This part is the floor of a take-apart mould for 150 mm concrete cubes. An open box of four walls stands on it and is held down by two clamps. Sizes are from the centre of the top face.

- The box seals on a square ring, 150 mm inside and 180 mm outside. In the middle of each side a foot 44 mm wide reaches out to 99 mm.
- An M10 screw holds each clamp, on the long axis at 112 mm front and back. It reaches 11 mm below the top face and must not touch the table.
- Each clamp's heel, 32 mm wide, bears from 119 to 125 mm.
- Each screw pulls up with as much as 20 kN.
- The top must be flat within 0.03 mm inside the ring.
- Surroundings: wet cement, grit, oil, daily washing.
- Room: 300 x 240 mm. Mass: 4.7 kg at most.
- Quantity: 3,000 a year.

The plate has to be flat, carry two threads and support everything that presses on it. Mild steel S235 does this.

The thickness follows from the screws. At 12 mm, a tip 11 mm down stays 1 mm above the table. About 10.4 mm of full thread carries 20 kN at roughly 20,000 / (π x 10 x 10.4 x 0.75) = 82 MPa in shear, against about 135 MPa at yield.

The width of 202 mm takes the side feet, which end at 99 mm, with 2 mm to spare. The length of 254 mm supports the heels to their ends and leaves 15 mm, or 1.5 diameters, from screw to edge. The ears taper to 44 mm, since nothing bears on the outer corners; this saves about 0.5 kg. The plate weighs 4.3 kg.

It is laser-cut from 15 mm plate with 5 mm corner radii, faced on both sides, drilled and tapped through, then ground on top. Blackening and oil slow the rust.

The model, in CadQuery:

```python
"""Base plate. The origin is the centre of the underside; the top face is at z = 12."""

import cadquery as cq

BASE_W, BASE_L, BASE_R = 202, 254, 5
BASE_T = 12
SIDE_L, EAR_W = 188, 44  # the rear ear repeats the front one
SCREW_AT = 112
THREAD = 10

front = [(-BASE_W / 2, -SIDE_L / 2), (-EAR_W / 2, -BASE_L / 2), (EAR_W / 2, -BASE_L / 2), (BASE_W / 2, -SIDE_L / 2)]
result = (
    cq.Workplane("XY")
    .polyline(front + [(-x, -y) for x, y in front])
    .close()
    .extrude(BASE_T)
    .edges("|Z")
    .fillet(BASE_R)
    .faces(">Z")
    .workplane(origin=(0, 0, 0))
    .pushPoints([(0, -SCREW_AT), (0, SCREW_AT)])
    .hole(THREAD)  # tapped M10
)
```
